- Carries a flat ring of 0.3 mm filter cloth between the dirt bowl and the pumps of a pool robot. The user lifts it out to rinse it.
- Datum: pod axis; z = 0 at the top of the bowl's collar. Sizes in mm.
- Collar: radius 60.5 to 63.6; the frame rests on it. The pod inside it has a radius of 59.9, and the gap between them is open to the pool below.
- Bowl wall: radius 144.8, with flats at x = ±131.2 for the latches. Eight rests near the wall end at z = -0.4.
- Lid: a ring 2 thick, outer radius 141.6 with flats at x = ±128.0, ends at z = 4.4. Twelve ribs at 15°, 45° and so on, outward from radius 103, end there too. Its underside is at z = 20 at radius 103.
- Pod skirt: radius 63.3 to 65.3, ends at z = 4.8.
- Load: up to 20 kPa upward with clogged cloth. One pump runs at a time; its 40 mm impeller turns at about 3,100 rpm when no water flows.
- Fine sand shouldn't pass the edges. 50,000 a year.

The cloth needs support everywhere and the edges must keep sand out without a gasket. PP is moulded over the cloth, so both halves of the frame clamp it in every window. The frame is 4.4 mm thick at the hub and 4.0 mm elsewhere.

Twelve spokes lie under the lid's ribs, and a middle ring runs at radius 103. Only the inner span, about 38 mm, is free. The impeller's rim runs at 6.5 m/s, so without flow the pump draws about 1000 x 6.5² / 2 = 21,000 Pa, or some 20 kPa. A spoke there carries 0.02 x 44 = 0.88 N/mm, so 0.88 x 38² / 8 = 160 N mm, or 160 / (4.4 x 4.0² / 6) = 14 MPa in a section 4.4 mm wide and 4.0 mm high. PP yields at about 30 MPa.

A lip at the rim stands outside the lid's ring, and one at the hub inside the pod's skirt. Suction must draw the frame up against both. The lid's ring and ribs end at z = 4.4 and the skirt 0.4 mm higher, so a frame 4.4 mm thick all over would stop at ring and ribs, 0.4 mm short of the skirt. To bend that far, each spoke would need 12 x 1300 x 31 x 0.4 / 33³ = 5.4 N at the hub, which takes about 5 kPa. Clean cloth gives far less, so fine sand from under the robot would pass the skirt. So the rim, the spokes and the middle ring are 0.4 mm lower than the hub. PP floats, so even with clean cloth the whole frame rises by 0.4 mm, unbent, and meets ring, ribs and skirt together. Its grips, which then reach z = 18.4, stay clear of the lid's underside at z = 20.

A sleeve drops over the collar. It is only 8 mm long and flares, so it can't jam when lifted askew. Two grips, 32 mm wide and 14 mm high, stand on the middle ring.

CAD program (CadQuery, mm):

```python
"""Filter frame. About the mesh, which it is moulded over: z = 0 is the mesh's underside, 2.05 above the top of the bowl's collar."""

import math
import cadquery as cq

LEAD_IN = 0.4
PLAY = 0.2
LID_R = 150.0
FILTER_T = 4.4  # at the hub
FILTER_STEP = 0.4  # all else is this much lower, as the lid's ring and ribs end lower than the pod's skirt
FILTER_R = 144.2
FILTER_FLAT = 130.6
FILTER_BORE = 60.3
FILTER_LIP_T, FILTER_LIP_H, FILTER_DRAFT = 1.8, 3.0, 2.0  # one lip laps the lid's ring, the other the pod's skirt
GRIP_W, GRIP_T, GRIP_H = 32.0, 2.4, 14.0
FILTER_RIM, FILTER_RIB, FILTER_MID_R, FILTER_SPOKES = 10.0, 4.4, 103.0, 12
SLEEVE_R, SLEEVE_T, SLEEVE_L, SLEEVE_FLARE = 64.2, 2.4, 8.0, 0.7  # it drops over the bowl's collar, and is too short to jam
MESH_T, MESH_MARGIN = 0.3, 2.0


def slope(angle):
    return math.tan(math.radians(angle))


def turned(*points):
    """The solid that a half section of (radius, height) points sweeps about z."""
    return cq.Workplane("XZ").polyline(points).close().revolve(360, (0, 0, 0), (0, 1, 0))


def post(d, root, tip, draft):
    """A drafted round post, d across at its tip."""
    return turned((0, root), (d / 2 + abs(tip - root) * slope(draft), root), (d / 2, tip), (0, tip))


def filter_outline(*points):
    """Round, with a flat at each latch; its side runs through (inset, height) points, from the bottom up."""
    disc = turned((0, points[0][1]), *[(FILTER_R - inset, z) for inset, z in points], (0, points[-1][1]))
    right = [(FILTER_FLAT - inset, z) for inset, z in points]
    left = [(-x, z) for x, z in reversed(right)]
    flats = cq.Workplane("XZ").polyline(right + left).close().extrude(LID_R, both=True)
    return disc.intersect(flats)


def make_filter_mesh():
    bore = cq.Workplane("XY").circle(FILTER_BORE + MESH_MARGIN).extrude(MESH_T)
    return filter_outline((MESH_MARGIN, 0), (MESH_MARGIN, MESH_T)).cut(bore)


def filter_grip(foot):
    wall = turned(*[(FILTER_MID_R + side * thick / 2, z) for side, thick, z in ((-1, GRIP_T, foot), (1, GRIP_T, foot), (1, GRIP_T - 0.6, foot + GRIP_H), (-1, GRIP_T - 0.6, foot + GRIP_H))])
    half_top = GRIP_W / 2 - GRIP_H / slope(80)
    outline = (
        cq.Workplane("YZ")
        .polyline([(-GRIP_W / 2, foot), (GRIP_W / 2, foot), (half_top, foot + GRIP_H), (-half_top, foot + GRIP_H)])
        .close()
        .extrude(FILTER_R)
        .edges("|X")
        .edges(">Z")
        .fillet(4)
    )
    return wall.intersect(outline)


middle, under, top = MESH_T / 2, (MESH_T - FILTER_T) / 2, (MESH_T + FILTER_T) / 2
lean, crest = FILTER_LIP_H * slope(FILTER_DRAFT), top + FILTER_LIP_H
spread = FILTER_T / 2 * slope(FILTER_DRAFT)  # what the draft takes off a rib's side, from the middle to either face


def rib_section(x):
    """A rib's section about x, widest at the middle."""
    half = FILTER_RIB / 2
    return [
        (x - half + spread, under),
        (x + half - spread, under),
        (x + half, middle),
        (x + half - spread, top),
        (x - half + spread, top),
        (x - half, middle),
    ]


# the windows: all within the rim, less the hub, the middle ring and the spokes
hub_r = FILTER_BORE + FILTER_RIM
windows = (
    filter_outline((FILTER_RIM - spread, under), (FILTER_RIM, middle), (FILTER_RIM - spread, top))
    .cut(turned((0, under), (hub_r - spread, under), (hub_r, middle), (hub_r - spread, top), (0, top)))
    .cut(turned(*rib_section(FILTER_MID_R)))
)
spoke = cq.Workplane("YZ", origin=(FILTER_MID_R / 2, 0, 0)).polyline(rib_section(0)).close().extrude(FILTER_MID_R)
for i in range(FILTER_SPOKES):
    windows = windows.cut(spoke.rotate((0, 0, 0), (0, 0, 1), (i + 0.5) * 360 / FILTER_SPOKES))

part = filter_outline((spread, under), (0, middle), ((crest - middle) * slope(FILTER_DRAFT), crest))
part = part.cut(
    filter_outline(
        (FILTER_LIP_T + FILTER_STEP * slope(FILTER_DRAFT), top - FILTER_STEP),
        (FILTER_LIP_T - lean, crest),
    )
)
part = part.union(post(2 * (FILTER_BORE + FILTER_RIM - 2 * PLAY), top - FILTER_STEP, top, FILTER_DRAFT))  # the hub's higher face, for the pod's skirt
part = part.union(post(2 * (FILTER_BORE + FILTER_LIP_T + PLAY), top, crest, FILTER_DRAFT))
part = part.cut(turned((0, under), (FILTER_BORE + lean, under), (FILTER_BORE, middle), (FILTER_BORE + 2 * LEAD_IN, crest), (0, crest)))
part = part.cut(windows)
part = part.union(turned((SLEEVE_R, under), (SLEEVE_R + SLEEVE_T, under), (SLEEVE_R + SLEEVE_T - PLAY, under - SLEEVE_L), (SLEEVE_R + SLEEVE_FLARE, under - SLEEVE_L)))

# two grips stand on the middle ring
grip = filter_grip(top - FILTER_STEP)
part = part.union(grip).union(grip.rotate((0, 0, 0), (0, 0, 1), 180))
part = part.cut(make_filter_mesh())

result = part
```
